Two 20 mm pins stand out from the inner face of a 9.5 mm steel cheek on a glass lifter's yoke, and each carries a tilt link on its free end. The cheek alone is too short a seat. Design the reinforcement for its outer face; one piece serves both pins.

The pins are 101.0 mm apart. Round each pin the cheek's edge is an arc of 22 mm radius. The link loads a pin with up to 7 kN, centred 6.3 mm beyond the cheek's inner face. A flat keeper, 24 mm wide, lies on the reinforcement's outer face between the pins and is held by two M6 screws, 44 mm apart on the pins' centre line and midway between them.

The bores of cheek and reinforcement must be true to each other. It works outdoors. Quantity is 600 a year.

What settles the thickness is pressure at the edge of the pin's seat. With the cheek alone, about 8 mm of full bore takes 7 kN at an 11 mm offset: some 400 MPa, above S355's yield. Adding 12.7 mm plate gives about 19.2 mm of full bore, less all lead-ins, and brings it to about 105 MPa.

The outline is a plain slot shape, 32 mm wide with its end arcs centred on the pins. That leaves 6 mm of steel round each 20 mm hole and a 6 mm ledge on the cheek, enough for a 4 mm fillet weld all round. It also covers the keeper's 24 mm width.

I laser-cut it from S355, the same weldable steel as a structural cheek. The holes are drilled under size, the piece is pinned to the cheek and welded, and both are then reamed in line, so welding can't spoil the fit. Each pin hole has a 21.5 mm lead-in on both faces. The two M6 holes are tapped through.

CAD program (CadQuery, mm):

```python
"""Cheek doubler. Welded all round on a cheek's outer face, as the boss of its two overhung pins."""

import math
import cadquery as cq

PLATE_13 = 12.7
DOUBLER_T = PLATE_13
DOUBLER_W = 32
FRONT_PIN, BACK_PIN = (170, 215), (76, 252)
PIVOT_D = 20
PIVOT_LEAD_IN = 21.5
YOKE_SPAN = math.dist(FRONT_PIN, BACK_PIN)
KEEPER_SCREW_PITCH = 44


def pin_holes(body, places):
    """Reamed, with a lead-in on both faces."""
    return (
        body.faces(">Z").workplane()
        .pushPoints(places)
        .hole(PIVOT_D)
        .edges("%CIRCLE")
        .edges(cq.selectors.RadiusNthSelector(0))
        .chamfer((PIVOT_LEAD_IN - PIVOT_D) / 2)
    )


DOUBLER_PINS, DOUBLER_SCREWS = ([(side * pitch / 2, 0) for side in (-1, 1)] for pitch in (YOKE_SPAN, KEEPER_SCREW_PITCH))

doubler = cq.Workplane("XY").slot2D(YOKE_SPAN + DOUBLER_W, DOUBLER_W).extrude(DOUBLER_T)
doubler = pin_holes(doubler, DOUBLER_PINS)
doubler = doubler.faces(">Z").workplane().pushPoints(DOUBLER_SCREWS).hole(6)  # M6

result = doubler
```
